Housing for the nose camera of a crash-prone quadcopter. Positions are from the aircraft's centre and the base plate's top face.

- Camera: 14 x 14 mm, 2.5 g. It pivots 32.1 mm forward and 9.65 mm up on an M2 thread in each side. Its lens is 11.2 mm across. The case ends 2.4 mm ahead of the pivot, the lens's rim 8.9 mm and the glass 10.1 mm.
- Tilt: set by hand, at least 20 to 30 degrees up, normally 30. It must hold in a 100 g shock (2.5 N).
- Plate nose: 2 mm thick, 9.2 mm wide at 35.2 mm forward, 17.4 mm wide at 30.8, measured to sharp corners.
- Two knurled posts, 3.6 mm across and 8 mm high, 7.8 mm to each side at 21.1 mm forward.
- A USB plug passes the right post 2.7 mm from its axis.
- Above 8 mm, stay ahead of 23.7 mm forward. Propellers sweep to 12.3 mm from the centreline.
- Ground is 4 mm down.
- 5,000 a year, for outdoor use.

Whatever comes between the propellers hits the nose first, so I mould the housing in TPU, as an 18 mm octagonal hood round the camera's axis at 30 degrees. The cheeks are 2 mm thick at the pivot. Each is counterbored for its screw head, and tightening the screws squeezes the cheeks against the camera, which holds the angle.

The lens needs room to swing. The floor is 7.7 mm below the axis and the ceiling 6.4 mm above, so the lens's rim stops at 15 and 35 degrees. The face stands 0.4 mm ahead of the glass at 30 degrees. Its 11.6 mm throat opens to a 16 mm mouth, but hides a little of the glass at 20.

A chin hooks 3 mm under the plate's nose. Closed eyes with 3.4 mm bores grip the posts, and their 2.6 mm radius just clears the plug. The mould opens along the camera's axis, 60 degrees from the eyes, so these are drilled afterwards. The camera enters from behind, before the posts go in. Each cheek is first spread 1.8 mm by hand, as the eyes' round backs are too blunt to do it; ramps on their fronts spread the cheeks when the camera comes out. Three windows in each cheek save weight.

The model, in build123d:

```python
"""Camera cage. The nose points to -y, so the right side is -x; z = 0 is the ground, 4 mm below the base plate's top face."""

from math import cos, radians, sin, tan
from build123d import *

ON_FLOOR = (Align.CENTER, Align.CENTER, Align.MIN)
HANGING = (Align.CENTER, Align.CENTER, Align.MAX)
M2_CLEAR = 2.2
HEAD_ROOM_D, HEAD_ROOM_DEEP = 3.7, 1.3
PLATE_Z, PLATE_T = 2.0, 2.0
PLATE_TOP = PLATE_Z + PLATE_T
NOSE_EDGE = [(4.6, -35.2, 1.5), (8.7, -30.8, 1.5)]  # x, y, radius
POST_D = 3.6
POST_H = 8
POST_BORE = POST_D - 0.2  # the soft eyes grip the knurl, and hold each post while its screws are turned
FRONT_POST, REAR_POST = (7.8, -21.1), (6.2, 28.3)
POSTS = [(side * x, y) for x, y in (FRONT_POST, REAR_POST) for side in (-1, 1)]
TILT, TILT_RANGE = 30, (15, 35)
PIVOT_Y, PIVOT_Z = -32.1, 13.65
CAMERA_PLANE = Plane((0, PIVOT_Y, PIVOT_Z), x_dir=(1, 0, 0), z_dir=(0, -cos(radians(TILT)), sin(radians(TILT))))
CAGE_W, CAGE_CORNER, CAGE_FACE, CAGE_BACK_Y, CAGE_LENGTH = 18, 2.8, 10.5, -23.8, 30
CAGE_DRAFT = 0.6
ROOM_CORNER, ROOM_FRONT, ROOM_SILL = 3.3, 8.9, 1  # the lens's room; its corners are shoulders for the case at the lowest tilt
BAY_CEILING, BAY_CORNER, BAY_FRONT = 7.7, 0.6, 4.1  # the bay in which a 14 x 14 case tilts
MOUTH_D, THROAT_D, MOUTH_DEEP = 16, 11.6, 1.3
CHIN_EDGE = [(CAGE_W / 2, -32.2), (5.5, -36.5)]
CHIN_Z, CHIN_LEAN, CHIN_RISE, CHIN_LEAD_IN = 0.8, 34, 4.6, 1.2
LUG_R, LUG_BLEND, LUG_RAMP = 2.6, 1.5, 40  # closed eyes; the ramp at the front of their inner side spreads the cheeks as the camera is drawn out
PIVOT_BOSS_R = 2.6
CHEEK_WINDOWS = [  # y, z
    [(-33, 17.6), (-36.1, 19.6), (-39.6, 13.3), (-37.7, 11.8), (-34.2, 13.6)],
    [(-25.9, 15.6), (-29.4, 17.6), (-28.3, 12.9), (-26.6, 12.8)],
    [(-24.8, 7.5), (-29.2, 11), (-35.5, 9.8), (-31.8, 5.9)]]
CAMERA_W = 14
LENS_D = 11.2
LENS_FRONT = 8.9
ROOM_FLOOR, ROOM_CEILING = (LENS_FRONT * sin(radians(end - TILT)) + way * LENS_D / 2 * cos(radians(end - TILT)) for end, way in zip(TILT_RANGE, (-1, 1)))


def rounded_outline(corners):
    """A face through corners (x, y, radius)."""
    with BuildSketch(mode=Mode.PRIVATE) as sketch:
        with BuildLine():
            Polyline([c[:2] for c in corners], close=True)
        make_face()
        for x, y, radius in corners:
            if radius:
                fillet(sketch.vertices().sort_by_distance((x, y, 0))[0], radius)
    face = sketch.sketch.face()
    return face if face.normal_at().Z > 0 else -face


def both_sides(half):
    """The corners of one side, and then their mirror images in x."""
    return half + [(-c[0], *c[1:]) for c in reversed(half)]


def octagon(width, height, corner):
    x, y = width / 2, height / 2
    return rounded_outline(both_sides([(x - corner, -y, 0), (x, corner - y, 0), (x, y - corner, 0), (x - corner, y, 0)]))


def cage_room():
    """The lens's room and the case's bay in the cage, open and widening toward the rear."""
    slope = tan(radians(CAGE_DRAFT))

    def sections(ceiling, corner, *places):
        middle, height = Pos(0, (ceiling + ROOM_FLOOR) / 2), ceiling - ROOM_FLOOR
        return [CAMERA_PLANE.offset(u) * middle * octagon(CAMERA_W - 2 * u * slope, height + 2 * (ROOM_FRONT - u) * slope, corner) for u in places]

    lens_room, bay = sections(ROOM_CEILING, ROOM_CORNER, ROOM_FRONT, BAY_FRONT), sections(BAY_CEILING, BAY_CORNER, BAY_FRONT, -2 * CAGE_LENGTH)
    with BuildPart(mode=Mode.PRIVATE) as room:
        loft(lens_room, ruled=True)
        loft(bay, ruled=True)
    return room.part


def chin_pocket():
    """The room that the plate's nose takes in the chin, with a lead-in on the lip."""
    nose, lip = rounded_outline(both_sides(NOSE_EDGE + [(NOSE_EDGE[1][0], CAGE_LENGTH, 0)])), CHIN_EDGE[0][1]
    drop = CHIN_LEAD_IN * tan(radians(TILT))
    side = Plane.YZ * rounded_outline([(y, z, 0) for y, z in ((CHIN_EDGE[1][1], PLATE_TOP), (CHIN_EDGE[1][1], PLATE_Z), (lip - CHIN_LEAD_IN, PLATE_Z), (lip, PLATE_Z - drop),
                                                              (CAGE_LENGTH, PLATE_Z - drop), (CAGE_LENGTH, PLATE_TOP))])
    with BuildPart(mode=Mode.PRIVATE) as pocket:
        extrude(nose, PLATE_TOP)
        extrude(side, CAGE_W, both=True, mode=Mode.INTERSECT)
    return pocket.part


half, (post_x, post_y) = CAGE_W / 2, FRONT_POST
grown = 2 * CAGE_LENGTH * tan(radians(CAGE_DRAFT))
ends = [CAMERA_PLANE.offset(CAGE_FACE) * octagon(CAGE_W, CAGE_W, CAGE_CORNER), CAMERA_PLANE.offset(CAGE_FACE - CAGE_LENGTH) * octagon(CAGE_W, CAGE_W + grown, CAGE_CORNER)]
chin = rounded_outline(both_sides([(x, y, 0) for x, y in CHIN_EDGE]))
skirt = Pos(0, 0, PLATE_TOP) * rounded_outline(both_sides([(half, CAGE_BACK_Y, 0)] + [(x, y, 0) for x, y in CHIN_EDGE]))
room, pocket = cage_room(), chin_pocket()
ramp = radians(LUG_RAMP)
ramp_x, ramp_y = post_x - LUG_R * cos(ramp), post_y - LUG_R * sin(ramp)
root_y = ramp_y - (post_x - ramp_x) / tan(ramp)
with BuildSketch(Plane.XY.offset(PLATE_TOP), mode=Mode.PRIVATE) as lugs:
    with Locations(FRONT_POST):
        Circle(LUG_R)
    Polygon((ramp_x, ramp_y), (post_x, root_y), (half, root_y), (half, post_y), (post_x, post_y), align=None)
    fillet(lugs.vertices().sort_by_distance((half, post_y - LUG_R, 0))[0], LUG_BLEND)
    mirror(about=Plane.YZ)
with BuildPart() as cage:
    loft(ends, ruled=True)  # the hood
    split(bisect_by=Plane.XZ.offset(-CAGE_BACK_Y), keep=Keep.TOP)
    split(bisect_by=Plane.XY.offset(PLATE_TOP), keep=Keep.TOP)
    extrude(skirt, CHIN_RISE / cos(radians(CHIN_LEAN)), dir=(0, -sin(radians(CHIN_LEAN)), cos(radians(CHIN_LEAN))))
    extrude(Pos(0, 0, CHIN_Z) * chin, PLATE_TOP - CHIN_Z)
    add(room, mode=Mode.SUBTRACT)
    extrude(lugs.sketch, POST_H)
    add(pocket, mode=Mode.SUBTRACT)
    with Locations((0, CHIN_EDGE[0][1], PLATE_TOP)):  # the floor ends in a land
        Box(CAMERA_W - 2 * BAY_CORNER, 2 * LUG_R, ROOM_SILL, align=(Align.CENTER, Align.MIN, Align.MIN), mode=Mode.SUBTRACT)
    with Locations(CAMERA_PLANE.offset(CAGE_FACE)):
        Cone(THROAT_D / 2, MOUTH_D / 2, MOUTH_DEEP, align=HANGING, mode=Mode.SUBTRACT)
        Cylinder(THROAT_D / 2, CAGE_FACE - ROOM_FRONT, align=HANGING, mode=Mode.SUBTRACT)
    with BuildSketch(Plane.YZ.offset(half)) as windows:
        for window in CHEEK_WINDOWS:
            add(rounded_outline([(y, z, 0) for y, z in window]))
        with Locations((PIVOT_Y, PIVOT_Z)):
            Circle(PIVOT_BOSS_R, mode=Mode.SUBTRACT)
            Circle(M2_CLEAR / 2)
    cheek = half - CAMERA_W / 2 + BAY_CORNER
    extrude(windows.sketch, -cheek, mode=Mode.SUBTRACT)
    extrude(Pos(cheek - CAGE_W, 0, 0) * windows.sketch, -cheek, mode=Mode.SUBTRACT)
    with Locations(*[Plane((side * half, PIVOT_Y, PIVOT_Z), z_dir=(side, 0, 0)) for side in (-1, 1)]):
        Cylinder(HEAD_ROOM_D / 2, HEAD_ROOM_DEEP, align=HANGING, mode=Mode.SUBTRACT)
    with Locations(*[(x, y, PLATE_TOP) for x, y in POSTS[:2]]):
        Cylinder(POST_BORE / 2, POST_H, align=ON_FLOOR, mode=Mode.SUBTRACT)

result = cage.part
```
